- Twenty a year are needed of the front skin of a service robot's sliding bumper, which meets legs and furniture first.
- Datum: the floor midway between the wheels; x sideways, y rearward, z up.
- It hangs on a flat ledge, z 105 to 108. The ledge's edge runs 2.5 inside a line through (±213, −282), (±145, −380) and (0, −427), rounded 55 at the corners and 400 in the middle.
- Threads in the ledge, M3, open downward at (±156.9, −317.3) and (±145.5, −333.7).
- Two rubber strips, 10 high and 3 thick, are glued along the upper and lower edges of its outside.
- It stays at least 50 above the floor, for ramps.
- Load: 202 N from the front with the bumper fully in, and kicks. Dry indoor floors.

Kicks call for a skin that keeps its shape, so I take DC01 steel, 2 thick: three times as stiff as aluminium of that thickness. It is laser-cut, folded and rolled.

The band runs from z 62 to 108 and follows the ledge's line with its outer face. That leaves 0.5 between its inner face and the ledge's edge. A knock closes this gap and presses steel on ledge, so the four M3 screws do not carry the whole blow.

Two tabs, 38 wide, fold inward under the ledge and take two screws each. They sit 52 to 90 along the straight wings. The corner's curve starts at about 101, so each fold stays straight. Slots 2 wide beside each tab separate its fold from the band. The 46 height leaves 26 of bare face between the two rubber strips.

The part in CadQuery (millimetres):

```python
"""Bumper face. Hangs on two tabs; a knock presses its upper edge against the ledge's."""

import math
import cadquery as cq

CLEAR = {3: 3.4, 4: 4.5, 5: 5.5, 6: 6.6, 8: 9}  # clearance holes, ISO 273 medium
BEND_R = 2  # inside radius of the folds
BUMPER_END, BUMPER_CORNER, BUMPER_ANGLE, BUMPER_CORNER_R, BUMPER_R = (213, -282), (145, -380), 18, 55, 400
BUMPER_Z = 62
BUMPER_TOP = 105
BUMPER_PLATE_T = 3
BUMPER_TAB, BUMPER_TAB_W, BUMPER_SCREWS, BUMPER_SCREW_IN = (52, 90), 34, (61, 81), 26
BUMPER_FACE_T = 2
BUMPER_BEND = BUMPER_FACE_T + BEND_R


def tan(a):
    return math.tan(math.radians(a))


def bent_line(points, radii, shift=0):
    """The ends of the lines and arcs through corners that have these radii, moved by shift to the left."""
    points = [cq.Vector(*p) for p in points]
    ways = [(b - a).normalized() for a, b in zip(points, points[1:])]
    left = [cq.Vector(-w.y, w.x) * shift for w in ways]
    ends = [points[0] + left[0]]
    for k, (corner, radius) in enumerate(zip(points[1:], radii)):
        reach = radius * math.tan(ways[k].getAngle(ways[k + 1]) / 2)
        ends += [corner - ways[k] * reach + left[k], corner + ways[k + 1] * reach + left[k + 1]]
    ends.append(points[-1] + left[-1])
    return [(p.x, p.y) for p in ends]


def trace(sketch, ends):
    """Draws a bent line on from its first point."""
    for start, end in zip(ends[1:-1:2], ends[2:-1:2]):
        sketch = sketch.lineTo(*start).tangentArcPoint(end, relative=False)
    return sketch.lineTo(*ends[-1])


BUMPER_LINE = [(-BUMPER_END[0], BUMPER_END[1]), (-BUMPER_CORNER[0], BUMPER_CORNER[1]), (0, BUMPER_CORNER[1] - BUMPER_CORNER[0] * tan(BUMPER_ANGLE)), BUMPER_CORNER, BUMPER_END]
BUMPER_RADII = [BUMPER_CORNER_R, BUMPER_R, BUMPER_CORNER_R]

knee, top = BUMPER_TOP - BUMPER_BEND, BUMPER_TOP + BUMPER_PLATE_T

# The bent face
outer = bent_line(BUMPER_LINE, BUMPER_RADII)
inner = bent_line(BUMPER_LINE, BUMPER_RADII, BUMPER_FACE_T)[::-1]
section = trace(cq.Workplane("XY", origin=(0, 0, BUMPER_Z)).moveTo(*outer[0]), outer)
section = trace(section.lineTo(*inner[0]), inner)
face = section.close().extrude(top - BUMPER_Z)

# The left wing's frame: x runs along the wing from its end, y points inward
wing = cq.Plane(
    origin=(-BUMPER_END[0], BUMPER_END[1], 0),
    xDir=(BUMPER_END[0] - BUMPER_CORNER[0], BUMPER_CORNER[1] - BUMPER_END[1], 0),
    normal=(0, 0, 1),
)
tab_length = BUMPER_TAB[1] - BUMPER_TAB[0]

# The gap in the upper edge around a tab
gap = (
    cq.Workplane(wing)
    .workplane(offset=knee)
    .moveTo(sum(BUMPER_TAB) / 2, (BUMPER_BEND - 1) / 2)
    .rect(tab_length + 2 * BUMPER_FACE_T, BUMPER_BEND + 1)
    .extrude(top - knee)
)

# The tab, folded inward, with its screw holes
tab = (
    cq.Workplane(cq.Plane(origin=wing.toWorldCoords((BUMPER_TAB[0], 0, knee)), xDir=wing.yDir, normal=wing.xDir))
    .moveTo(0, -BUMPER_FACE_T)
    .lineTo(0, 0)
    .tangentArcPoint((BUMPER_BEND, BUMPER_BEND))
    .lineTo(BUMPER_TAB_W, BUMPER_BEND)
    .lineTo(BUMPER_TAB_W, BEND_R)
    .lineTo(BUMPER_BEND, BEND_R)
    .tangentArcPoint((-BEND_R, -BEND_R))
    .lineTo(BUMPER_FACE_T, -BUMPER_FACE_T)
    .close()
    .extrude(tab_length)
)
holes = (
    cq.Workplane(wing)
    .workplane(offset=BUMPER_TOP)
    .pushPoints([(along, BUMPER_SCREW_IN) for along in BUMPER_SCREWS])
    .circle(CLEAR[3] / 2)
    .extrude(-BUMPER_FACE_T)
)
tab = tab.cut(holes)

result = face.cut(gap).cut(gap.mirror("YZ")).union(tab).union(tab.mirror("YZ"))
```
